A small brushed motor in a toy's wheel drive turns at 17,000 rpm and needs a first gear on its shaft. The shaft is 2 mm thick, with a straight knurl 2.1 mm across, and stands 7.5 mm out of the motor's face. The gear drives a 36-tooth wheel of module 0.5 with 20° flanks and a profile shift of -0.3, its axis 12 mm away, at a reduction of 3 to 1. That wheel's teeth run from 2 to 5 mm off the motor's face, and a 1.6 mm wall stands against the face. Stall torque is 2.9 mN·m. Noise matters, oil can't be relied on, and 400,000 are needed a year.

Three to one against 36 teeth means 12 teeth. Cut normally, so few teeth would be undercut at the root; a profile shift of (17 - 12)/17 = 0.29 avoids that. It gets 0.3, which matches the wheel's -0.3 and keeps the 12 mm centre distance.

Acetal runs quietly and nearly dry, and moulds to size in large numbers. The load is light: 2.9 mN·m on a 3 mm radius is 1 N at the teeth.

The gear is 4 mm long against the wheel's 3 mm, so it still covers the whole tooth if it is pressed on a little off its place. The bore is 1.98 mm, so the 2.1 mm knurl bites 0.06 mm into each side. About 1.5 mm of plastic remains between bore and tooth root. Both ends have a lead-in, so it can go on either way round.

CAD program (build123d, mm):

```python
"""Pinion. Its end toward the motor is at z = 0, which stands 1.8 mm off the motor's face, 0.2 mm clear of the wall."""

from functools import cache
from math import acos, cos, degrees, pi, radians, sin, tan
from build123d import *

PIN_TIGHT = 1.98
MODULE = 0.5
SHIFT = 0.3
FACE = 3
PINION_Z = 12
CUT = Mode.SUBTRACT


def polar(r, angle, about=(0, 0)):
    return (about[0] + r * cos(radians(angle)), about[1] + r * sin(radians(angle)))


def turned(profile, at=(0, 0), on=Plane.XY, mode=Mode.ADD):
    """Revolves a profile of (radius, z) about an axis along z."""
    face = Face(Wire.make_polygon([(r, 0, z) for r, z in profile]))
    add(on.location * Pos(*at) * Solid.revolve(face, 360, Axis.Z), mode=mode)


def root_r(module, z, shift):
    return module * (z / 2 - 1.25 + shift)


@cache
def teeth(z, shift, module=MODULE, count=None, hub_r=None):
    """Involute teeth, the first on +X, each 0.1 module thin for backlash. With count: that many, closed by the root circle or at hub_r."""
    flank = radians(20)
    base, tip, root = module * z / 2 * cos(flank), module * (z / 2 + 0.9 + shift), root_r(module, z, shift)
    involute = lambda a: tan(a) - a
    half = lambda r: degrees((pi / 2 + 2 * shift * tan(flank) - 0.1) / z + involute(flank) - involute(acos(base / max(r, base))))
    start, pitch, n = max(base, root), 360 / z, count or z
    with BuildSketch() as s:
        with BuildLine():
            for k in range(n):
                for way in (-1, 1):
                    ThreePointArc(*(polar(r, k * pitch + way * half(r)) for r in (start, (start + tip) / 2, tip)))
                    if start > root:
                        Line(*(polar(r, k * pitch + way * half(r)) for r in (root, start)))
                Line(polar(tip, k * pitch - half(tip)), polar(tip, k * pitch + half(tip)))
                if k < n - 1 or not count:
                    Line(polar(root, k * pitch + half(root)), polar(root, (k + 1) * pitch - half(root)))
            first, last = -half(root), (n - 1) * pitch + half(root)
            if hub_r:
                Polyline(polar(root, last), polar(hub_r, last + 6), polar(hub_r, first - 6), polar(root, first))
            elif count:
                ThreePointArc(polar(root, last), polar(root, (first + last) / 2 + 180), polar(root, first))
        make_face()
    return s.sketch


z = PINION_Z

with BuildPart() as p:
    extrude(teeth(z, SHIFT), FACE + 1)
    turned([(0, 0), (PIN_TIGHT / 2 + 0.3, 0), (PIN_TIGHT / 2, 0.4), (PIN_TIGHT / 2, FACE + 0.6), (PIN_TIGHT / 2 + 0.3, FACE + 1), (0, FACE + 1)], mode=CUT)

result = p.part
```
